This is the rocking beam of a toy balance. Take the middle of its top face as datum. A hub stands there, with two 4 mm dowels that project 8 mm down, 14 mm each side. A pan 74 mm across sits on top at 112 mm each way, and the two arms must match. Each pan has two bosses, 8 mm wide and 8.7 mm long with a 1 mm fillet at the root, 19 mm each side of its centre along the beam. They are screwed from below over 12 mm washers, which must clamp the beam and not the bosses. A knob with a 9.9 mm shank, 6 mm long, is glued in from below at each pan's centre. The beam swings between uprights 28 mm apart, with up to 1.1 mm of side play, and lands on a stop 37 mm out. A child may then press a pan with 90 N. We make 20,000 a year.

A straight strip is enough, so I saw it from planed pine with the grain along it and varnish it. All holes are drilled in one jig, which makes the arms match without any setting.

It is 9 mm thick, 0.3 mm more than the bosses are long, so the washers press on wood. At 24 mm wide it keeps 2 mm to each upright, or 0.9 mm after the play. With 90 N on a pan, the stress at the stop is 90 × 75 / (24 × 9² / 6) = 21 MPa, which pine bears along the grain.

The 280 mm length leaves about 5 mm of wood beyond the outer boss holes, and the ends stay hidden under the pans.

The boss holes are 8.2 mm, countersunk 1 mm on top to clear the fillets, so that the pans lie flat. The knob holes are 10 mm and the dowel holes 4.1 mm, all drilled straight through. The long edges are rounded 1 mm.

CAD program (CadQuery, mm):

```python
"""Beam."""

import cadquery as cq

BOARD = 9  # thickness of base, uprights, pointer and beam
EDGE = 1  # radius of the edges that a hand meets
GLUE_GAP = 0.1
BEAM_L, BEAM_W, ARM = 280, 24, 112  # the ends of the beam lie under the pans
HUB_DOWEL_D = 4
HUB_DOWEL_X = 14
SHANK_HOLE = 10
BOSS_X = 19
BOSS_ROOT = 1
BOSS_HOLE = 8.2
BOSSES = [side * ARM + x for side in (-1, 1) for x in (-BOSS_X, BOSS_X)]  # along the beam

beam = (
    cq.Workplane("XY", origin=(0, 0, -BOARD))
    .box(BEAM_L, BEAM_W, BOARD, centered=(True, True, False))
    .edges("|X")
    .fillet(EDGE)  # the ends are broken by sanding
    .faces(">Z")
    .workplane(origin=(0, 0, 0))
    .pushPoints([(-HUB_DOWEL_X, 0), (HUB_DOWEL_X, 0)])
    .hole(HUB_DOWEL_D + GLUE_GAP)
    .pushPoints([(-ARM, 0), (ARM, 0)])
    .hole(SHANK_HOLE)
    .pushPoints([(x, 0) for x in BOSSES])
    .cskHole(BOSS_HOLE, BOSS_HOLE + 2 * BOSS_ROOT, 90)
)

result = beam
```
